- A shield that moves with the upper half of a telescoping column and hides the greased shaft inside. It carries no load.
- Datum: floor. Its top is welded into a spring seat with a socket 66.2 across and 6 deep. The socket's mouth travels between heights 330 and 530.
- Above the socket the column's bore is 63.2 for a length of 11, and then 58.
- Below, it passes over a fixed plastic cover, 55 across, whose top is at 410. It must never touch it.
- The fixed post flares out towards its foot and reaches 58 across at height 188.
- A coil spring, 188 inside, runs round it.
- The shaft should be hidden for at least 150 of the 200 stroke.
- Indoors, 20 a year.

A thin tube does this, and its two diameters follow from what surrounds it. The outside is 66 mm to enter the socket. The bore is 58 mm, the same as the narrowest bore above, so the cover has at least the same room all the way up. That leaves 1.5 mm all round the cover and a 4 mm wall, enough to weld without distorting much.

At 99 mm long, its lower end moves between heights 237 and 437. At the bottom it stays 49 mm above the point where the flare would touch. It overlaps the cover for the lower 173 mm of the stroke; at the very top, 27 mm of shaft shows.

It is turned from S355, which welds well to the seat. The mouth of the bore opens by 1.5 mm over a length of 5 mm, so that it finds the cover when the column is put together.

CAD program (CadQuery, mm):

```python
"""Sleeve. Its lower end lies on z = 0. SLEEVE_Z and SEAT_Z are heights from the floor, with the column 10 below the top of its stroke."""

import cadquery as cq

SLEEVE_D, SLEEVE_BORE, SLEEVE_Z = 66, 58, 427
SEAT_Z = 528
SEAT_STEP_T = 8
SEAT_SOCKET = 6


def turned(outside, inside):
    """Revolves a ring about z from its two profiles, each given from below."""
    return cq.Workplane("XZ").polyline(outside + inside[::-1]).close().revolve(360, (0, 0), (0, 1))


SLEEVE_L = SEAT_Z - SEAT_STEP_T + SEAT_SOCKET - SLEEVE_Z
SLEEVE_LEAD = (1.5, 5)


def sleeve_section():
    r, bore = SLEEVE_D / 2, SLEEVE_BORE / 2
    return [(r - 1, 0), (r, 1), (r, SLEEVE_L - 0.5), (r - 0.5, SLEEVE_L)], [(bore + SLEEVE_LEAD[0], 0), (bore, SLEEVE_LEAD[1]), (bore, SLEEVE_L)]


result = turned(*sleeve_section())
```
